Pleated bellows cover the guide rails on the front of a beam. This part closes the rails' end and holds the bellows' last frame. Datum: the beam's front face and its underside; the beam is 420 mm high.

- Beam end plate: three M8 threads, 32 mm behind the front face, at heights of 70, 210 and 350 mm.
- Bellows frame: two M6 threads, 72.5 mm ahead of the front face, at heights of 43.5 and 363.5 mm. The pleats reach 83 mm ahead.
- Pull of the bellows: 100 N along the beam.
- Spatter and grinding dust must not get in from the end.
- Number needed: 40 a year, two per beam.

All threads point the same way, along the beam, so a flat plate across its end does everything: no bracket and no fold. It is sawn from 130 x 10 mm S235 flat bar to 420 mm, the beam's full height, which shuts the end of the rail space.

The 130 mm width reaches from 46 mm behind the front face, for 9.5 mm of metal behind the M8 holes, to 84 mm ahead, 1 mm beyond the pleats. The holes are 9 mm and 6.6 mm, enough play to line up the frame.

Strength does not matter here: 100 N on a lever of 104.5 mm, over (420 - 27) x 10² / 6 = 6,550 mm³ at the M8 holes, is 1.6 N/mm². A thinner plate would hold too. Flat bar is chosen because it comes with finished long edges. It is painted.

CAD program (CadQuery, mm):

```python
"""Bellows end. x runs along the beam, from the middle of the plate's thickness.
The beam's front face lies at y = -730 and looks toward -y; its underside lies at z = 3280."""

import cadquery as cq

CLEAR = {3: 3.4, 4: 4.5, 5: 5.5, 6: 6.6, 8: 9, 10: 11, 12: 13.5, 16: 17.5, 20: 22}  # ISO 273 medium
FLANGE_T = 25
LEG_TOP = 3230
BEAM_BOTTOM = LEG_TOP + 2 * FLANGE_T
DECK = 3700
BEAM_T = 10
FRONT_WEB_T = 16
WEB_FACE = -730
BELLOWS_DEPTH = 20
BELLOWS_T = 1
BELLOWS_FRONT = -813
BELLOWS_FRAME_SCREWS = 160
STRIP, BELLOWS_END = (50, 10), (130, 10)


def row(count, pitch, centre=0):
    return [centre + (k - (count - 1) / 2) * pitch for k in range(count)]


def middle(span):
    return (span[0] + span[1]) / 2


BELLOWS_BACK = BELLOWS_FRONT + BELLOWS_DEPTH + BELLOWS_T
BELLOWS_H = DECK - STRIP[1] - BEAM_BOTTOM - 3
BELLOWS_Z = BEAM_BOTTOM + BELLOWS_H / 2
FRAME_SCREWS = row(2, BELLOWS_FRAME_SCREWS)
WEB_Z = (BEAM_BOTTOM + BEAM_T, DECK - BEAM_T)
END_BOLTS = [(WEB_FACE + FRONT_WEB_T + 16, z) for z in row(3, 140, middle(WEB_Z))]
FRAME_END_BOLTS = [(middle((BELLOWS_FRONT, BELLOWS_BACK)), BELLOWS_Z + 2 * z) for z in FRAME_SCREWS]

plate = (
    cq.Workplane("YZ", origin=(BELLOWS_END[1] / 2, 0, 0))
    .moveTo(BELLOWS_FRONT - 1 + BELLOWS_END[0] / 2, middle((BEAM_BOTTOM, DECK)))
    .rect(BELLOWS_END[0], DECK - BEAM_BOTTOM)
    .extrude(-BELLOWS_END[1])
    .pushPoints(END_BOLTS)
    .hole(CLEAR[8])
    .pushPoints(FRAME_END_BOLTS)
    .hole(CLEAR[6])
)

result = plate
```
